Design the plate that closes a robot joint's motor and supports the rear end of its rotor. Heights are from the housing's seat, positive toward the lid.

- Housing: 60 mm bore below the seat, 79.6 mm of room above it.
- Rear bearing: 32 mm outside, 7 mm wide, height −5 to 2 mm. It must be free to slide along the axis, and concentric with the bore within a few hundredths.
- Motor windings: up to −3 mm, from 19.8 mm radius outward.
- Three M3 studs at 35.5 mm radius (60°, 180°, 300°) clamp the plate.
- A brake guide with an 8.03 mm spigot, 2.8 mm long, is pressed in at 23 mm radius and 222°. It takes about 30 N sideways while the brake slips, and a blow of about 500 N if the brake falls in at full speed.
- The rotor's 20 mm shaft runs on through the plate to the brake, whose parts begin 3.4 mm above the seat.
- Wires rise at 0°, beyond 32 mm from the axis.
- 6,000 a year.

Bearing seat and pilot must share one axis, so I turn both in one setting from 6061-T6. The pilot is 59.99 mm in the 60 mm bore, and the bearing's seat is 32.01 mm. With 0.01 mm of play each, the rotor stays centred and the bearing can still slide. A lip above it leaves 0.2 mm for that.

The plate is only 3 mm thick above the seat, because the brake starts right over it. The bearing needs more depth, so its seat continues down in a boss 36 mm across. The boss dips inside the ring of windings with 1.8 mm to spare.

The outside is 78 mm, with a flat milled 31.5 mm from the axis where the wires rise. Three 3.1 mm holes take the studs. The brake guide's hole is 8 mm; it goes through the thicker pilot, which gives its spigot full support.

The model, in CadQuery:

```python
"""Large motor plate. The housing's seat is at z = 10.5, and the lid is toward +Z."""

from math import cos, hypot, radians, sin
import cadquery as cq

EDGE = 0.3
CENTRING_FIT = 0.01  # play on diameter, of the pilot in the housing and of the bearing in its seat
BALL_BEARING = {6804: (20, 23.8, 32, 7)}
POST_ANGLES = (60, 180, 300)
CATCH_ANGLE = 222
PLATE_THICK = 3
PLATE_PILOT = 2
PLATE_LIP = 0.8
BEARING_FLOAT = 0.2
POST_HOLE = 3.1
GUIDE_SPIGOT = 8

motor = 60  # stator outside
plate_z = 13.5  # z of the motor plate's top
post_r = 35.5
flat = 31.5  # plate and board end here, so that wires can rise from the port
catch_r = 23

rear = BALL_BEARING[6804]
rear_z = plate_z - PLATE_LIP - BEARING_FLOAT - rear[3]
tube_top = plate_z - PLATE_THICK  # of the housing's motor tube
board_r = post_r + 4


def polar(r, angle):
    return (r * cos(radians(angle)), r * sin(radians(angle)))


def corners(profile):
    """A turned outline of (diameter, z) or (diameter, z, chamfer) as (radius, z) points."""
    plain, points = [(p[0] / 2, p[1]) for p in profile], []
    for k, (r, z) in enumerate(plain):
        if len(profile[k]) == 2:
            points.append((r, z))
            continue
        for r2, z2 in (plain[k - 1], plain[(k + 1) % len(plain)]):
            share = profile[k][2] / hypot(r2 - r, z2 - z)
            points.append((r + (r2 - r) * share, z + (z2 - z) * share))
    return points


seat, pilot = rear[2] + CENTRING_FIT, tube_top - PLATE_PILOT
motor_plate_profile = [
    (seat, rear_z, EDGE),
    (seat + 4, rear_z),
    (seat + 4, pilot),
    (motor - CENTRING_FIT, pilot, EDGE),
    (motor - CENTRING_FIT, tube_top),
    (2 * board_r - 1, tube_top),
    (2 * board_r - 1, plate_z, EDGE),
    (seat - 3, plate_z),
    (seat - 3, plate_z - PLATE_LIP),
    (seat, plate_z - PLATE_LIP),
]

plate = (
    cq.Workplane("XZ")
    .polyline(corners(motor_plate_profile))
    .close()
    .revolve(360, (0, 0, 0), (0, 1, 0))
)

beyond_flat = cq.Workplane("XY", origin=(flat, 0, rear_z)).box(
    board_r, 3 * board_r, 2 * (plate_z - rear_z), centered=(False, True, False)
)
plate = plate.cut(beyond_flat)

top = cq.Workplane("XY", origin=(0, 0, plate_z))
plate = (
    plate.copyWorkplane(top)
    .pushPoints([polar(post_r, a) for a in POST_ANGLES])
    .hole(POST_HOLE)
    .copyWorkplane(top)
    .pushPoints([polar(catch_r, CATCH_ANGLE)])
    .hole(GUIDE_SPIGOT)
)

result = plate
```
